Four M5x12 screws of class 12.9, each at 7 kN, pull a rotary adjuster up against a housing. This part spreads their force onto the housing. All heights are from its seat.
- Seat: a ring in the housing, from the 23 mm bore to the wall of a 30 mm well.
- Adjuster: its end lies 0.5 mm below the seat, with the M5 threads at radius 7.5, every 90°. The screws need at least 6 mm of thread.
- A 5 mm hex key must reach the adjuster through the middle.
- A cap closes the well. Its skirt comes down to 3.5 mm above the seat and leaves 24.5 mm free inside; its ceiling is at 10.5.

The customer slackens and tightens the screws at each change of speed. Oil mist gets in while the cap is off. We need 400 a year.

The screws pull inside the seat, so the plate bends like a dished ring. With 28 kN on a 4 mm lever, the edge of the middle hole is worst off in line with a screw, whose hole takes 5.3 of the 8.9 mm width. Reckoned as elastic, it sees 6 x 28,000 x 4 / (2π x 5² x 3.1 x (ln(4.85 / 3.1) + ln(12 / 10.15))) = 2,240 MPa. Even steel of 45 HRC, which yields at about 1,300, gives a little there at the first tightening. The section as a whole holds: to carry the load when yielded right through, it needs 4 x 28,000 x 4 / (2π x 5² x 3.6) = 790 MPa. Soft steel doesn't have that, so the plate is 42CrMo4, turned, hardened and tempered to 45 HRC, then blackened.

Thickness is limited from both sides. At 5 mm the screws keep 6.5 mm of thread and their heads clear the cap's ceiling by 0.5.

The cap's skirt sets the stepped outline. The rim is 29.5 across and 3 thick and fits beneath the skirt; the 24 mm boss rises inside it. A 0.5 mm fillet softens the corner between them.

The middle hole is 6.2, enough for the key's corners at 5.8. The screw holes are 5.3.

The part in CadQuery (millimetres):

```python
"""Clamp plate. Its rim presses the housing onto the adjuster's disc; the hex key passes through its middle."""

import math
import cadquery as cq


def polar(radius, angle, centre=(0, 0)):
    return (centre[0] + radius * math.cos(math.radians(angle)), centre[1] + radius * math.sin(math.radians(angle)))


LEAD_IN = 0.5
CLAMP_D = 29.5
CLAMP_T = 5
CLAMP_RIM_T = 3
CLAMP_BOSS_D = 24
CLAMP_BORE = 6.2
CLAMP_HOLE_D = 5.3
CLAMP_SCREWS, CLAMP_FILLET = [polar(7.5, 90 * k) for k in range(4)], 0.5

plate = (
    cq.Workplane("XY")
    .circle(CLAMP_D / 2)
    .extrude(CLAMP_RIM_T)
    .faces(">Z")
    .workplane()
    .circle(CLAMP_BOSS_D / 2)
    .extrude(CLAMP_T - CLAMP_RIM_T)
)
plate = plate.edges("%CIRCLE").edges(cq.selectors.RadiusNthSelector(0)).edges("<Z").fillet(CLAMP_FILLET)
plate = plate.faces("<Z").edges().chamfer(LEAD_IN)
plate = plate.faces(">Z").workplane().hole(CLAMP_BORE)
plate = plate.faces(">Z").workplane(origin=(0, 0, CLAMP_T)).pushPoints(CLAMP_SCREWS).hole(CLAMP_HOLE_D)

result = plate
```
